Two friction stays hold a mower's hood open. Each needs an anchor on the square bar that crosses the hood near its hinges.

Datum: the bar's upper rear edge, with distances square to its top and rear faces.

- The bar is a square tube, 30 × 30 mm with a 1.5 mm wall; its top and rear faces are free.
- The stay's ball joint sits 32 mm behind the rear face and 53 mm above the top face.
- The joint has an M8 stud with 8 mm of thread. It screws in from the side, and the ball's centre stands 13 mm off the anchor's face.
- Load: up to 500 N along the stay, from any direction in its plane, when someone leans on the open hood.
- Painted with the hood; rain and dust.

The works needs 600 a year.

The stud needs a thread about as deep as its diameter, so the arm is 8 mm plate and the M8 thread goes straight into it, with no nut to hold. S235 is enough, laser-cut flat, then drilled and tapped.

The arm straddles the bar's edge, with one leg 25 mm along the top face and the other 22 mm down the rear. Welds on two faces at right angles resist the stay whichever way it pulls as the hood turns.

The ball joint is 62 mm from the bar's edge. With the full 500 N across the arm the moment there is 31 N m, and the plate is about 31 mm wide: 24 MPa. The ball's offset adds bending across the plate, 500 N × 17 mm on 22 × 8 mm near the tip, about 36 MPa. The tip has a radius of 11 mm, which leaves 7 mm of metal round the thread.

The bar's 1.5 mm wall is much weaker than the plate. The 31 N m pulls and pushes at the ends of the two legs: 31 N m / (25 + 22 mm) = 660 N at each. The rear leg ends 8 mm short of the bar's lower edge. A strip of wall about 24 mm wide bends there, and in S235 it folds at 132 N mm per mm of width: 2 × 132 × 24 / 8 = 790 N. The top leg ends 5 mm short of the front edge, where an 18 mm strip bears 950 N. The wall holds, but only by a fifth at the rear leg, so both legs must be welded on both sides and round their ends.

The model, in build123d:

```python
"""Stay arm. Sits on the top and rear faces of the hood's bar; a stay's ball stud goes into its tip.

Drawn in its place on the mower: x runs to the rear, z up, and y = 0 is the middle of the plate.
The bar lies on the hood's chin, a sheet that rises 25.3 degrees to the front, and is tilted with it;
its upper rear edge is at x = -462.7, z = 55.5.
"""

import math
from build123d import *

HOOD_T = 1
HINGE_AT = (-471, -2)
HOOD_KNUCKLE_D = 16
HOOD_BAR = (30, 30, 1.5)
HOOD_BAR_S = 30
LUG_T = 8
LUG_R = 11
STAY_EYE = (-411, 90)
NOSE = (-707, 350, 223, 138)
LIP = (HINGE_AT[0] + HOOD_KNUCKLE_D / 2 + HOOD_T, 22, 8)


def polar(length, degrees):
    return length * math.cos(math.radians(degrees)), length * math.sin(math.radians(degrees))


def on_chin(along, above):
    """The (x, z) of a point up the inside of the hood's chin from its lip, and above the sheet."""
    run, rise = polar(1, CHIN_SLOPE)
    return LIP[0] - along * run + above * rise, LIP[1] + along * rise + above * run


CHIN_SLOPE = math.degrees(math.atan2(NOSE[3] - LIP[1], LIP[0] - NOSE[0]))


def tangents(circles):
    """The outward normal, in degrees, of each straight run round (x, y, radius) circles listed anticlockwise."""
    return [math.degrees(math.atan2(y1 - y0, x1 - x0) - math.acos((r0 - r1) / math.hypot(x1 - x0, y1 - y0)))
            for (x0, y0, r0), (x1, y1, r1) in zip(circles, circles[1:] + circles[:1])]


def wrap(circles, grow=0):
    """The face inside a band drawn taut round the circles."""
    normals, edges = tangents(circles), []
    rim = lambda c, degrees: Vector(c[0], c[1]) + Vector(polar(c[2] + grow, degrees))
    for i, circle in enumerate(circles):
        before, after = normals[i - 1], normals[i]
        if circle[2] + grow:
            edges.append(Edge.make_three_point_arc(rim(circle, before), rim(circle, before + (after - before) % 360 / 2), rim(circle, after)))
        edges.append(Edge.make_line(rim(circle, after), rim(circles[(i + 1) % len(circles)], after)))
    return Face(Wire(edges))


rear, top, tip = HOOD_BAR_S - HOOD_BAR[0] / 2, HOOD_BAR[1], (*STAY_EYE, LUG_R)
with BuildPart() as arm:
    with BuildSketch(Plane.XZ):
        add(wrap([(*on_chin(rear + HOOD_BAR[0] - 5, top), 0), (*on_chin(rear, top), 0), tip]))
        add(wrap([(*on_chin(rear, top), 0), (*on_chin(rear, 8), 0), tip]))
        with Locations(STAY_EYE):
            Circle(8 / 2, mode=Mode.SUBTRACT)
    extrude(amount=LUG_T / 2, both=True)

result = arm.part
```
